A control box has to stand above the top sheet of a machine, where an operator can hit its emergency stop.

The datum is the top sheet, and the plane of the box's back. The box is 150 mm wide, 185 high and 88 deep, with its centre 142 mm above the sheet. Its back has M4 threads at 63 mm to either side of the centre and 80.5 mm above and below it. The sheet has two M5 threads, 110 mm apart, 24 mm in front of the back plane and centred under the box. A cable gland of 24 mm diameter points down from the box, 54 mm in front of that plane, and its cable must drop freely to the sheet.

A blow on the stop button presses down with 150 N, 46 mm in front of the box's back. Trolleys and people pass close by. We need 30 a year.

The box hangs in front of its fixing plane, so the stand is an L with its foot turned forwards, under the box. It is 4 mm S235, laser-cut, bent once and powder-coated.

The foot's toe is 34 mm in front of the back plane. That covers the two M5 screws and stays 8 mm behind the gland, so the cable drops freely. The blow on the button lands only 12 mm beyond the toe, so it hardly pries at the screws in the thin sheet.

The upright is 146 mm wide and 232.5 mm tall, 2 mm less than the box at each side and at the top, so no edge stands out to catch a sleeve. Bending from the blow is 150 N x 48 mm = 7.2 N m, or 7,200 / 389 mm³ = 19 MPa. The thickness is there against shaking and knocks. The holes are 5.5 mm in the foot and 4.5 mm behind the box.

The part in CadQuery (millimetres):

```python
"""Box stand.

The top sheet is at z = 698, the plane of the box's back at y = 104, and the box's middle at x = 403. The front is towards -Y.
"""

import cadquery as cq

FRAME_TOP = 698
PLATE_4 = 4
CLEAR = {4: 4.5, 5: 5.5, 6: 6.6, 8: 9, 10: 11, 12: 13.5, 16: 17.5}
BOX, BOX_AT, BOX_LID, BOX_HOLES = (150, 84, 185), (403, 58, 840), 4, (126, 161)
STAND_Y, STAND_FOOT, STAND_W, STAND_HOLES = BOX_AT[1] + BOX[1] / 2 + BOX_LID, 38, 146, 110
STAND_TOE = STAND_Y + PLATE_4 - STAND_FOOT
STAND_SCREW_Y = STAND_TOE + 10
BOX_SCREWS = [(BOX_AT[0] + a * BOX_HOLES[0] / 2, BOX_AT[2] + b * BOX_HOLES[1] / 2) for a in (-1, 1) for b in (-1, 1)]
STAND_SCREW_X = [BOX_AT[0] + s * STAND_HOLES / 2 for s in (-1, 1)]

back, top = STAND_Y + PLATE_4, BOX_AT[2] + BOX[2] / 2 - 2
stand = (
    cq.Workplane("YZ", origin=(BOX_AT[0], 0, 0))
    .polyline([
        (STAND_TOE, FRAME_TOP),
        (back, FRAME_TOP),
        (back, top),
        (STAND_Y, top),
        (STAND_Y, FRAME_TOP + PLATE_4),
        (STAND_TOE, FRAME_TOP + PLATE_4),
    ])
    .close()
    .extrude(STAND_W / 2, both=True)
)

# The bend, with the inside radius PLATE_4
stand = (
    stand
    .edges(cq.selectors.NearestToPointSelector((BOX_AT[0], STAND_Y, FRAME_TOP + PLATE_4)))
    .fillet(PLATE_4)
    .edges(">Y and <Z")
    .fillet(2 * PLATE_4)
)

# Screw holes in the foot and in the upright
foot_holes = (
    cq.Workplane("XY", origin=(0, 0, FRAME_TOP))
    .pushPoints([(x, STAND_SCREW_Y) for x in STAND_SCREW_X])
    .circle(CLEAR[5] / 2)
    .extrude(PLATE_4)
)
box_holes = (
    cq.Workplane("XZ", origin=(0, back, 0))
    .pushPoints(BOX_SCREWS)
    .circle(CLEAR[4] / 2)
    .extrude(PLATE_4)
)

result = stand.cut(foot_holes).cut(box_holes)
```
